We need a cross frame that keeps a rover's trough-shaped aluminium keel square. One design serves three stations, so six a year.

Datum: the keel's centre plane and inner floor. The walls' inner faces are 107 mm either side, the floor corners have a 27 mm inner radius, and the top lips' undersides are at 214 mm, with a 3 mm inner radius where they meet the walls.

At one station two brackets are screwed on with M6, at 52 mm either side and heights of 107 and 172 mm. Each loads the frame with up to 2 kN upward or downward. Another station carries a wire feeder on two of these points.

Cable bundles 16 mm thick pass at 88 mm either side, 116 mm up. A 2.2 mm wire passes 24 mm right of centre, 190 mm up. The frame joins the keel permanently. Temperatures run from −170 to 120 °C.

The keel needs a stiff outline, and the brackets need a load path to its walls. A flat plate does both: 6 mm 6061, laser-cut and welded in, with 0.2 mm of gap to the keel all round.

I put a post 29 mm wide behind each pair of bracket screws. At a 6.6 mm hole it keeps 22.4 × 6 = 134 mm², so 2 kN makes 15 MPa. Outside each post a window of 31 × 96 mm lets the cable bundle through. Ledges 17 and 14 mm deep, above and below it, lead the load on to the wall; with half of it on the lower one, 1,000 N × 15.5 mm on 196 mm³ makes 79 MPa. The weld, 9 mm from the ledge's end, softens 6061-T6 there to a yield of about 110 MPa, so the ledge holds with a factor of 1.4. Between the posts a 76 mm opening reaches 197 mm up, which clears the wire.

Below them one wide opening saves weight and leaves a sill about 15 mm high along the floor. All inner corners have radii of 10 or 14 mm, so no crack starts there. All three frames get the same four holes: a few unused holes cost less than a second drawing.

The model, in CadQuery:

```python
"""Frame, drawn in the keel's cross-section: x = 0 is the keel's centre plane, y points up, and the keel's inner floor lies at y = 213."""

import cadquery as cq

SIDES = (-1, 1)  # right, left
CLEAR = {3: 3.4, 4: 4.5, 5: 5.5, 6: 6.6, 8: 9}


def mirrored(half):
    """A whole outline from the corners of its half at x >= 0."""
    return [*half, *[(-p[0], *p[1:]) for p in reversed(half) if p[0]]]


ROCKER_AT = cq.Vector(-110, 370)
KEEL_X, KEEL_T = 110, 3
CHEEK_X = 46
CHEEK_T = 12
CHEEK_BOLTS = (15, -50)
BELLY_Z = 210
DECK_Z = 430
KEEL_R = 30
PLATE_T = 6
FRAME_BOLTS = [(side * (CHEEK_X + CHEEK_T / 2), ROCKER_AT.y + z) for side in SIDES for z in CHEEK_BOLTS]
FRAME_INSET = KEEL_T + 0.2

face = (
    cq.Workplane("XY")
    .center(0, (BELLY_Z + DECK_Z) / 2)
    .rect(2 * (KEEL_X - FRAME_INSET), DECK_Z - BELLY_Z - 2 * FRAME_INSET)
    .extrude(PLATE_T)
    .edges("|Z").edges("<Y").fillet(KEEL_R - FRAME_INSET)
    .edges("|Z").edges(">Y").fillet(2 * KEEL_T - FRAME_INSET)
)

window = (
    cq.Workplane("XY")
    .polyline(mirrored([(88, 228), (88, 300), (38, 300), (38, 410)]))
    .close()
    .extrude(PLATE_T)
    .edges("|Z").edges("not <Y").fillet(10)
    .edges("|Z").edges("<Y").fillet(14)
)

side_windows = (
    cq.Workplane("XY")
    .pushPoints([(side * 82.5, 362) for side in SIDES])
    .rect(31, 96)
    .extrude(PLATE_T)
    .edges("|Z").fillet(10)
)

bores = cq.Workplane("XY").pushPoints(FRAME_BOLTS).circle(CLEAR[6] / 2).extrude(PLATE_T)

result = face.cut(window).cut(side_windows).cut(bores)
```
